When a pool cleaner's pump stops, the dirt in its filter basket must not fall back out through the inlet. A one-way valve is wanted inside the basket.

Datum: the basket's centre line, y back from the inner face of its front wall, z from the pool floor.
- The basket's floor slopes at 36°, from the front wall down toward the back, and ends at y 55.
- The inlet in it is 220 wide, from y 27.5 to 46.5.
- The front wall is 2.5 thick, with five 3.7 holes at z 149, x 0, ±50 and ±100. The floor meets that wall at z 141.
- 10 m³/h comes up through the inlet and must open the valve by itself.
- Leaves, grit, chlorinated water. It should be replaceable by hand.
- 40,000 a year.

10 m³/h through 220 × 19 is 0.66 m/s, which pushes with only about 0.9 N. A stiff flap on a hinge pin could stick with grit, so the valve is one soft sheet that bends: TPE, 1.5 thick, injection moulded.

It is moulded to the shape in which it lies. A short strip stands against the front wall, and from there the sheet follows the sloping floor down almost to its end. At rest it therefore lies shut without a spring, and dirt on top presses it down. The flow lifts it about the bend.

The sheet is 232 wide and overlaps the inlet by 6 at each side. It runs about 6 past the lower edge too, so small bumps on the rim don't hold it open.

Five studs on the strip button through the wall's holes. Their 4.6 heads squeeze through by hand and hold behind the 2.5 wall, so there are no screws to lose in the pool.

The part in CadQuery (millimetres):

```python
"""Intake flap. x and z are the brief's; the brief's y 0, the inner face of the front wall, is at y -150.5 here."""

import math
import cadquery as cq

WALL = 2.5
COVE = WALL / 2
STUD_D, STUD_HEAD = 3.6, 4.6
BASKET_FRONT = -153
POCKET_Y = -98
STEP_Z = (100, 140)
INTAKE = (110, -104, -123)
FLAP_STUDS, FLAP_STUD_Z, FLAP_T = (-100, -50, 0, 50, 100), 149, 1.5


def step_height(y):
    """The height of the underside of the basket's sloping floor at that y."""
    return STEP_Z[0] + (STEP_Z[1] - STEP_Z[0]) * (y - POCKET_Y) / (BASKET_FRONT - POCKET_Y)


def stud(grip, at):
    """A soft stud that buttons through a wall."""
    profile = [(0, 0), (STUD_D / 2, 0), (STUD_D / 2, -grip), (STUD_HEAD / 2, -grip), (STUD_HEAD / 2, -grip - 0.5), (1.1, -grip - 2.5), (0, -grip - 2.5)]
    return cq.Workplane("XY").polyline(profile).close().revolve(360, (0, 0, 0), (0, 1, 0)).translate(at)


def flap_line(off):
    """The intake flap's section where it lies on the basket's wall and sloping floor, or a line that lies off above it."""
    wall, rise = BASKET_FRONT + WALL + off, (WALL + off) * math.hypot(1, (STEP_Z[1] - STEP_Z[0]) / (BASKET_FRONT - POCKET_Y))
    return [(wall, FLAP_STUD_Z + 5), *((y, step_height(y) + rise) for y in (wall, POCKET_Y))]


def make_intake_flap():
    flap = (
        cq.Workplane("YZ", origin=(-INTAKE[0] - 6, 0, 0))
        .polyline(flap_line(0) + flap_line(FLAP_T)[::-1])
        .close()
        .extrude(2 * (INTAKE[0] + 6))
        .edges(cq.selectors.NearestToPointSelector((0, *flap_line(0)[1])))
        .fillet(COVE)
    )
    for x in FLAP_STUDS:
        flap = flap.union(stud(WALL, (x, BASKET_FRONT + WALL, FLAP_STUD_Z)))
    return flap


result = make_intake_flap()
```
